This is the front half of a white, hourglass-shaped pet camera. Datum: pan axis and table top, mm.

- It continues the rear shell's outside: radius 62.8 at height 4.5, 43.7 at 162, 54.3 at 215, with a soft blend at the waist. They meet on the plane through the axis.
- The rear shell has a rebate, half its 3 wall deep, from 12 to 208 high and 2.2 back. Its clip pockets are 7.6 wide at heights 70 and 129, each side, with catching faces 7.8 back.
- Floor below: top at 21.6, 2.9 screws from beneath at 29.5 either side, 42.2 ahead.
- Hopper above: 2.2 screws at 28.7 either side, 34.2 ahead, seat at 206.5.
- Camera frame: front face 31.5 ahead, 2.2 screws 19.5 either side at heights 156 and 186.
- Window: 23.8 wide, round-ended, from 157 up to the lid.
- Treat port: 24.4 across at height 72, rising 30° outward.

The camera, 1.04 kg full, may fall 0.75 m. 200,000 a year.

A fall from a table and a visible white surface both point to ABS, injection moulded in a polished cavity. The wall is 3 mm. Two inner ribs, at 108 and 146 mm, stiffen the wall below the waist.

A tongue 1.35 mm thick reaches 2 mm into the rear shell's rebate, which lines up the halves and hides light and gaps. Four clips, 7 mm wide, hold the seam between the screws. Each bends 0.45 mm over the 6 mm that stand free of the tongue, a strain of 1.5 × 1.4 × 0.45/6² = 2.6%, which ABS stands when snapped together a few times.

The lower screw bosses stand on the floor and take the blow of a fall. Two 1.5 mm gussets run up the wall from each. The upper bosses are tied to the wall by webs. Four posts reach in to the camera frame and are cored down to the wall, so that they don't mark the outside.

The slot is 24 mm wide, with 4 mm corners where it opens at the rim.

The part in build123d (millimetres):

```python
"""Front shell."""

import functools
import math
from build123d import *

DRAFT = 1
FINE_DRAFT = 0.6  # on faces that fit or run
SMALL, LARGE = 2.2, 2.9  # thread-forming screws
PILOT = {SMALL: 1.75, LARGE: 2.3}
BOSS = {SMALL: 4.8, LARGE: 6.4}
LEAD_IN = 0.4
LAND = 3
SKIRT_R, SKIRT_Z = 62.8, 4.5  # 125 across once the edge is rounded
WAIST_R, WAIST_Z, WAIST_BLEND = 43.7, 162, 60
RIM_R, RIM_Z = 54.3, 215
HEIGHT = 225
WALL = 3
LAP, LAP_Z = 2, (12, 208)  # the lapped seam of the shells
SHELL_RIBS_Z, RIB_START, RIB_DEPTH = (108, 146), 18, 1.8
CLIPS_Z, CLIP_W, CLIP_REACH, CLIP_BARB = (70, 129), 7, 8, 0.45  # side clips of the shells
SLOT_W, SLOT_Z, SLOT_CORNER = 24, 157, 4
PORT_D, PORT_Z, LAUNCH = 24.4, 72, 30
FOOT_R = 51.5
FOOT_ANGLE = 55
FLOOR_TOP = 21.6
LUG_H, TOP_SCREW_R, TOP_SCREW_ANGLE = 8, 44.7, 50  # the shells' screw bosses
GUSSET_T, GUSSET_PITCH, GUSSET_SLOPE = 1.5, 4.4, 60  # two on each lower boss
CHASSIS_BACK = 29.5
CHASSIS_T = 2
CHASSIS_SCREWS = [(x, z) for z in (156, 186) for x in (-19.5, 19.5)]
LUG_Z = 206.5


def polar(radius, angle, about=(0, 0)):
    return about[0] + radius * math.cos(math.radians(angle)), about[1] + radius * math.sin(math.radians(angle))


def swung(point, angle, about=(0, 0)):
    """A point given from the pivot at about, turned by angle round that pivot."""
    return polar(math.hypot(*point), math.degrees(math.atan2(point[1], point[0])) + angle, about)


def slope(angle):
    return math.tan(math.radians(angle))


def skin_r(z):
    """The body's outer radius on its two cones."""
    r, end = (SKIRT_R, SKIRT_Z) if z < WAIST_Z else (RIM_R, RIM_Z)
    return WAIST_R + (r - WAIST_R) * (z - WAIST_Z) / (end - WAIST_Z)


def launch_line(along, above=0):
    """The Y and Z of a point so far in from the port and so far above the treats' line of flight."""
    return swung((along, above), -LAUNCH, (-skin_r(PORT_Z), PORT_Z))


FRONT = Plane.XZ
TUBE = Plane((0, *launch_line(0)), x_dir=(1, 0, 0), z_dir=(0, *polar(1, 180 - LAUNCH)))
FEET = [polar(FOOT_R, a) for a in (-FOOT_ANGLE, 180 + FOOT_ANGLE, FOOT_ANGLE, 180 - FOOT_ANGLE)]  # the front pair first
TOP_SCREWS = [polar(TOP_SCREW_R, a) for a in (-TOP_SCREW_ANGLE, 180 + TOP_SCREW_ANGLE, TOP_SCREW_ANGLE, 180 - TOP_SCREW_ANGLE)]
CHASSIS_FRONT = CHASSIS_BACK + CHASSIS_T


def outline(points):
    """A polygon; a third number rounds that corner."""
    clockwise = sum(a[0] * b[1] - a[1] * b[0] for a, b in zip(points, [*points[1:], points[0]])) < 0
    with BuildSketch(mode=Mode.PRIVATE) as sketch:
        Polygon(*[p[:2] for p in (points[::-1] if clockwise else points)], align=None)
        for x, y, radius in (p for p in points if len(p) == 3):
            fillet(sketch.vertices().sort_by_distance((x, y, 0))[0], radius)
    return sketch.face()


def strip(start, end, width):
    heading = math.degrees(math.atan2(end[1] - start[1], end[0] - start[0]))
    return outline([polar(width / 2, heading + side, point) for point, side in ((start, -90), (end, -90), (end, 90), (start, 90))])


def rectangle(x0, y0, x1, y1, radius=0):
    return outline([(*p, radius) if radius else p for p in ((x0, y0), (x1, y0), (x1, y1), (x0, y1))])


def prism(face, z0, z1, draft=DRAFT, mode=Mode.ADD, on=Plane.XY):
    """The face at z0, drawn to z1 and narrowing by the draft."""
    foot = Plane((0, 0, z0), z_dir=(0, 0, z1 - z0))
    solid = Solid.extrude(Pos(0, 0, z0) * face, (0, 0, z1 - z0))
    if draft:
        solid = solid.draft([side for side in solid.faces() if abs(side.normal_at().Z) < 0.5], foot, draft)
    add(on * solid, mode=mode)


def posts(places, d, z0, z1, draft=DRAFT, mode=Mode.ADD, on=Plane.XY):
    """Round posts, d across at z0 and narrowing toward z1."""
    h, axes = abs(z1 - z0), [Plane((*place, z0), z_dir=(0, 0, z1 - z0)) for place in places]
    add([on * (Solid.make_cone(d / 2, d / 2 - h * slope(draft), h, a) if draft else Solid.make_cylinder(d / 2, h, a)) for a in axes], mode=mode)


def holes(places, d, z0, z1, lead_in=LEAD_IN, on=Plane.XY):
    """Cored holes from z0 to z1, with a lead-in at z0; deep ones taper beyond their land."""
    knee = z0 + math.copysign(LAND, z1 - z0) if abs(z1 - z0) > LAND + 0.5 else z1
    posts(places, d, z0, knee, 0, Mode.SUBTRACT, on)
    if knee != z1:
        posts(places, d, knee, z1, DRAFT, Mode.SUBTRACT, on)
    if lead_in:
        posts(places, d + 2 * lead_in, z0, z0 + math.copysign(lead_in + 0.1, z1 - z0), 45, Mode.SUBTRACT, on)


def bosses(places, screw, z0, z1, depth, spigot=0, on=Plane.XY):
    """Screw bosses from z0 to z1 with their pilot holes."""
    way = math.copysign(1, z1 - z0)
    posts(places, BOSS[screw] + 2 * abs(z1 - z0) * slope(FINE_DRAFT), z0, z1, FINE_DRAFT, on=on)
    if spigot:
        posts(places, spigot, z1, z1 + way * 0.7, 5, on=on)
    holes(places, PILOT[screw], z1 + way * 0.7 * bool(spigot), z1 - way * depth, 0.2, on)


def turned(points, arc=360, mode=Mode.ADD, on=Plane.XY):
    """A section of (radius, height) points, revolved."""
    add(on * Solid.revolve(Plane.XZ * outline(points), arc, Axis.Z), mode=mode)


@functools.cache
def envelope(depth):
    """All that lies deeper than depth under the skin."""
    low, high = -20, HEIGHT + 20
    with BuildPart() as core:
        turned([(0, low), (skin_r(low) - depth, low), (WAIST_R - depth, WAIST_Z, WAIST_BLEND), (skin_r(high) - depth, high), (0, high)])
    return core.part


def slot_outline(grow, top):
    with BuildSketch(mode=Mode.PRIVATE) as slot:
        with Locations((0, SLOT_Z + SLOT_W / 2)):
            Circle(SLOT_W / 2 + grow)
        add(rectangle(-SLOT_W / 2 - grow, SLOT_Z + SLOT_W / 2, SLOT_W / 2 + grow, top))
    return slot.face()


def lug_plane(z, lean):
    """The hidden end of a pair of shell bosses, which leans so that the core draws."""
    return Plane((0, FOOT_R * 0.7, z), x_dir=(1, 0, 0), z_dir=(0, -slope(lean), 1))


LOWER_LUGS = lug_plane(FLOOR_TOP + LUG_H, 2)
UPPER_LUGS = lug_plane(LUG_Z - LUG_H + 1, -2)


def lap(depth, reach, margin):
    """The inner part of the wall along both seams: the front shell's tongue, or the rear shell's rebate."""
    with BuildPart() as tongue:
        add(envelope(depth[0]))
        prism(rectangle(-SKIRT_R, reach[0], SKIRT_R, reach[1]), LAP_Z[0] + margin, LAP_Z[1] - margin, 0, Mode.INTERSECT)
        add(envelope(depth[1]), mode=Mode.SUBTRACT)
    return tongue.part


def lugs(places, screw, face, end, keep, web):
    """Upright screw bosses, each tied to the wall by a web in the given direction.."""
    way = 1 if keep == Keep.BOTTOM else -1
    with BuildPart() as pair:
        for x, y in places:
            prism(strip((x, y), (x * web[0], y * web[1]), 1.7), face + way * (LUG_H + 2), face + way * 0.5, FINE_DRAFT)
        bosses(places, screw, face + way * (LUG_H + 2), face, LUG_H + 2)
        split(bisect_by=end, keep=keep)
        add(envelope(WALL - 0.3), mode=Mode.INTERSECT)
    return pair.part


def gussets():
    """They run up the wall from the lower bosses, and take the blow if the camera falls.."""
    y, top = FEET[2][1], FLOOR_TOP + 3 * LUG_H
    root, tip = GUSSET_T / 2 + (SKIRT_R - y) * slope(FINE_DRAFT), GUSSET_T / 2
    with BuildPart() as webs:
        for x in [place[0] + side * GUSSET_PITCH / 2 for place in FEET[2:] for side in (-1, 1)]:
            prism(outline([(x - tip, y), (x + tip, y), (x + root, SKIRT_R), (x - root, SKIRT_R)]), FLOOR_TOP + 0.5, top, -FINE_DRAFT)
        split(bisect_by=Plane((0, y, FLOOR_TOP + LUG_H), z_dir=(0, -slope(GUSSET_SLOPE), 1)), keep=Keep.BOTTOM)
        add(envelope(WALL - 0.3), mode=Mode.INTERSECT)
    return webs.part


@functools.cache
def half_shell():
    """What both shells share, on the side y > 0."""
    with BuildPart() as shell:
        inner = lambda z: skin_r(z) - WALL
        turned([(inner(SKIRT_Z), SKIRT_Z), (SKIRT_R, SKIRT_Z, 2), (WAIST_R, WAIST_Z, WAIST_BLEND), (RIM_R, RIM_Z, 0.6),
                (inner(RIM_Z), RIM_Z), (WAIST_R - WALL, WAIST_Z, WAIST_BLEND)], 180)
        for z in SHELL_RIBS_Z:  # stiffening ribs
            turned([(inner(z) + 1, z - 0.9), (inner(z) + 1, z + 0.9), (inner(z) - RIB_DEPTH, z + 0.5), (inner(z) - RIB_DEPTH, z - 0.5)], 180 - 2 * RIB_START, on=Plane.XY.rotated((0, 0, RIB_START)))
        add(lugs(FEET[2:], LARGE, FLOOR_TOP, LOWER_LUGS, Keep.BOTTOM, (1.5, 1)))
        add(gussets())
        add(lugs(TOP_SCREWS[2:], SMALL, LUG_Z, UPPER_LUGS, Keep.TOP, (1.3, 1.3)))
    return shell.part


def seam_frame(z):
    """On the inner wall at the right seam: X out through the wall, Y to the rear, Z up the cone."""
    return Plane((skin_r(z) - WALL, 0, z), x_dir=(1, 0, skin_r(z) - skin_r(z + 1)), z_dir=(skin_r(z + 1) - skin_r(z), 0, 1))


def side_clips(profile, width, mode, run_out=0):
    """A profile at each clip; a run-out carries it straight down until it leaves the wall."""
    feet = [seam_frame(z) * (Pos(0, 0, -width / 2) * outline(profile)) for z in CLIPS_Z]
    clips = [Solid.extrude(foot, seam_frame(z).z_dir * width) for foot, z in zip(feet, CLIPS_Z)]
    clips += [Solid.extrude(foot, Vector(slope(DRAFT), 0, -1) * run_out) for foot in feet if run_out]
    add(clips + [clip.mirror(Plane.YZ) for clip in clips], mode=mode)


def port_r(along):
    return PORT_D / 2 - along * slope(1.5)


def port_hole():
    return TUBE * Solid.make_cone(port_r(12), port_r(-12), 24, Plane.XY.offset(-12))


with BuildPart() as mounts:  # for the camera chassis
    posts(CHASSIS_SCREWS, BOSS[SMALL] + 0.5, RIM_R, CHASSIS_FRONT, FINE_DRAFT, on=FRONT)
    add(envelope(WALL - 1.8), mode=Mode.INTERSECT)
with BuildPart() as shell:
    add(half_shell().rotate(Axis.Z, 180))
    add(lap((WALL / 2 + 0.05, WALL - 0.1), (-0.5, LAP), 0.3))
    side_clips([(-1, -11), (0.6, -11), (0.5, CLIP_REACH), (0.6 + CLIP_BARB, CLIP_REACH), (0.1, CLIP_REACH + 2.5), (-0.75, CLIP_REACH + 2.5)], CLIP_W, Mode.ADD)
    add(mounts.part)
    for x, z in CHASSIS_SCREWS:  # cored down to the wall
        holes([(x, z)], PILOT[SMALL], CHASSIS_FRONT, math.sqrt(skin_r(z) ** 2 - x ** 2) - WALL, 0.2, FRONT)
    with BuildSketch(FRONT.offset(CHASSIS_FRONT)) as slot:
        add(slot_outline(0, RIM_Z + 5))
        add(rectangle(-SLOT_W, RIM_Z + 0.05, SLOT_W, RIM_Z + 5))
        fillet([v for v in slot.vertices() if abs(v.X) < SLOT_W - 1 and v.Y > RIM_Z - 1], SLOT_CORNER)
    extrude(amount=RIM_R, mode=Mode.SUBTRACT)
    add(port_hole(), mode=Mode.SUBTRACT)

result = shell.part
```
